Between a domed aluminium cap, 192 mm across, and the machined rim of a robot's arm there is a gap of 1 mm, set by steel rings of 8 mm outside diameter round six M4 screws on a 178 mm circle. The opening inside the rim is 160 mm wide and the rim's outside is 194 mm. Fill that gap, on 2,000 robots a year, so that water a metre deep stays out, including past the screws.

Water can reach the screws from outside, so the seal has to pass them on both sides. I centre the band on the screw circle: 194 mm outside and 162 mm inside, which is 16 mm wide. An 8 mm hole for each ring then leaves 4 mm of foam towards the opening and 4 mm towards the weather, 3 mm of it under the cap.

The foam is closed-cell EPDM, 1.5 mm thick, so the 1 mm gap squeezes it by a third. The cap's underside is flat over nearly the whole band, and the inner edge stays 1 mm clear of the opening, so no foam hangs into it.

A steel-rule die cuts the ring and its six holes together, which keeps the holes in line with the screws.

The model, in OpenSCAD:

```openscad
// Shoulder cap gasket.

$fn = 360;

FOAM = 1.5;
SHOULDER_HUB_CAP = 192;
eps = 0.01;

d = SHOULDER_HUB_CAP;

function ring(d, count, start = 0) =
    [for (k = [0 : count - 1]) let (a = start + 360 * k / count) d / 2 * [cos(a), sin(a)]];

// Holes that are cut or moulded with the piece.
module pierced(points, d) {
    for (p = points)
        translate([p[0], p[1], -eps])
            cylinder(d = d, h = FOAM + 2 * eps);
}

// A frame of closed-cell EPDM foam, with a hole for the gap ring of each screw.
module gasket(rim, window, screws, m) {
    difference() {
        cylinder(r = rim, h = FOAM);
        translate([0, 0, -eps])
            cylinder(r = window, h = FOAM + 2 * eps);
        pierced(screws, 2 * m);
    }
}

gasket(d / 2 + 1, d / 2 - 15, ring(d - 14, 6), 4);
```
